A servo motor's front bearing, a 6206 (62 mm outside, inner ring 40.5 mm), sits in an aluminium hub and must be held from behind, in 4,000 motors a year. Measure from the bearing's rear face, rearward positive.

The hub's end face lies at -1.7. Four M3 screws come through the hub from the front, on a 67.2 mm circle, and end at 4.0. The part rides in on the shaft with the rotor, so it has to pass a stator bore of 74 mm. A balance ring 68 mm across turns from 7 onwards, and a 40 mm shaft collar turns inside.

The shaft pushes rearward with 450 N. Hot, the hub lets go of the outer ring, and only clamping, with about 6.5 kN in all, then stops it creeping under 1,110 N across.

All the clamping force hangs on four M3 threads with little metal round them, so I use C45, turned from tube, tapped in a jig and zinc plated.

The outside is 73.2 mm, which leaves 0.4 all round in the 74 mm bore. The plate is 4.5 thick, so the screws end inside it and 2.5 mm stays free before the balance ring. A lip reaches 1.5 forward over the bearing and centres the plate on the outer ring with 0.1 of play. It also lengthens the threads: the screws hold over 5.5 mm.

The lip stops 0.2 short of the hub. The plate therefore always bears on the ring and never on the casting. Its 55 mm bore presses only on the outer ring and stays well clear of the inner ring and the collar.

The part in build123d (millimetres):

```python
"""Bearing plate."""

from math import cos, radians, sin
from build123d import *

LEAD = 0.5  # lead-in chamfer
FRONT_OD = 62
RELIEF_D = 55
PLATE_OD = 73.2
PLATE_T = 4.5
PLATE_LIP = 1.5
PLATE_PLAY = 0.1
PLATE_PCD = 67.2
PLATE_SCREW = 3


def polar(r, angle):
    return r * cos(radians(angle)), r * sin(radians(angle))


def circle_of(pcd, count, start=0):
    return [polar(pcd / 2, start + k * 360 / count) for k in range(count)]


def half_section(*points):
    """Half section of a round piece through (r, z); a third number rounds that corner."""
    with BuildSketch(Plane.XZ) as section:
        Polygon(*[p[:2] for p in points], align=None)
        for r, z, radius in (p for p in points if len(p) == 3):
            fillet(section.vertices().sort_by_distance((r, z, 0))[0], radius)
    return section.sketch


PLATE_HOLES = circle_of(PLATE_PCD, 4, 45)
PLATE_RECESS_R = (FRONT_OD + PLATE_PLAY) / 2
PLATE_BORE = [(PLATE_RECESS_R + 0.2, -PLATE_LIP), (PLATE_RECESS_R, 0.3 - PLATE_LIP), (PLATE_RECESS_R, 0), (RELIEF_D / 2, 0), (RELIEF_D / 2, PLATE_T)]
PLATE_RIM = [(PLATE_OD / 2 - LEAD, -PLATE_LIP), (PLATE_OD / 2, LEAD - PLATE_LIP), (PLATE_OD / 2, PLATE_T)]

with BuildPart() as plate:
    revolve(half_section(*PLATE_RIM, *PLATE_BORE[::-1]), Axis.Z)
    with Locations(PLATE_HOLES):
        Hole(PLATE_SCREW / 2)

result = plate.part
```
